A chain drives the brush of a washing robot on the outside of an end plate, and needs a cover against spray and fingers. The plate is a round-ended slot shape, 186 × 50 mm. Measure from its middle. The brush's axis is 68 to one side, the motor's between 65.3 and 69.3 to the other. The chain reaches 19.5 from each axis, and the motor's shaft stands 29 out from the plate. The chain's lower run is the slack one, and needs 2% of its span to sag in.

The plate has two M4 threads, 41 toward the motor and 36 toward the brush, both 3 below the centre line and inside the chain's loop. Round the one toward the motor lies a bearing block, 7 thick, that moves with the motor. Its window is 11.8 high and 15.8 long, and lets a boss of 11 through at either end of that travel. The glass is 40 below the brush's axis, so stay within 35 of it. 200 covers a year, outdoors.

The cover is a deep shell with inner bosses, wanted 200 times a year: too few for a mould of its own. Printed from PA12 powder it needs no tool and no draft, and is tough enough for knocks.

It follows the plate's outline with a 2 mm wall, so the inside is 23 from each axis line. That clears the chain by 3.5 mm at the brush, and by about 2 with the motor fully back. The slack lower run needs more care: a mere 0.25 mm of extra length lets it sag 3.5 mm, and it would then saw through the wall. So a self-adhesive UHMW-PE wear strip (common glue doesn't hold on this plastic), 110 × 16 mm and 0.8 thick, must be stuck inside under that run, at the middle of the cover's length and with its centre line 15 from the plate. It leaves 2.7 mm to sag in, 2% of the 133 mm span; when the chain rubs on it, the motor is due to be set back. The cover is 33 deep, 31 inside, 2 more than the motor's shaft needs.

Round the foot a lip laps 1.5 mm over the plate's edge with 0.3 mm of play, which places the cover and sheds spray. It reaches 26.5 below the axis, about 13 above the glass.

Two 11 mm bosses stand inside the chain's loop. Their screws sit at the bottom of deep counterbores, 6 mm above the plate, so short screws do.

The part in CadQuery (millimetres):

```python
"""Chain cover. It stands on the left end plate at z = 0, and its lip laps over the plate's edge."""

import cadquery as cq

CLEAR = {3: 3.4, 4: 4.5, 5: 5.5, 6: 6.6, 8: 9, 12: 12.3, 16: 16.3, 32: 32.3}
BRUSH_Y = 97
PLATE_R = 25
COVER_SPAN, COVER_H, COVER_WALL = 136, 33, 2
COVER_Y = BRUSH_Y - COVER_SPAN / 2
COVER_SCREWS = [(COVER_Y + along, -3) for along in (-41, 36)]
COVER_SEAT, COVER_BOSS, COVER_HOLES = 6, 11, [(COVER_Y - y, z) for y, z in COVER_SCREWS]


def slot(width, z=0):
    return cq.Workplane("XY", origin=(0, 0, z)).slot2D(COVER_SPAN + width, width)


cover = slot(2 * PLATE_R).extrude(COVER_H).faces(">Z").edges().fillet(1.5)
lip = slot(2 * PLATE_R + 3, -1.5).extrude(9)
recess = slot(2 * PLATE_R + 0.6, -1.5).extrude(1.5)
cavity = (
    slot(2 * (PLATE_R - COVER_WALL))
    .pushPoints(COVER_HOLES)
    .circle(COVER_BOSS / 2)
    .extrude(COVER_H - COVER_WALL)
)

result = (
    cover.union(lip)
    .cut(recess)
    .cut(cavity)
    .faces(">Z")
    .workplane(origin=(0, 0, COVER_H))
    .pushPoints(COVER_HOLES)
    .cboreHole(CLEAR[4], 8, COVER_H - COVER_SEAT)
)
```
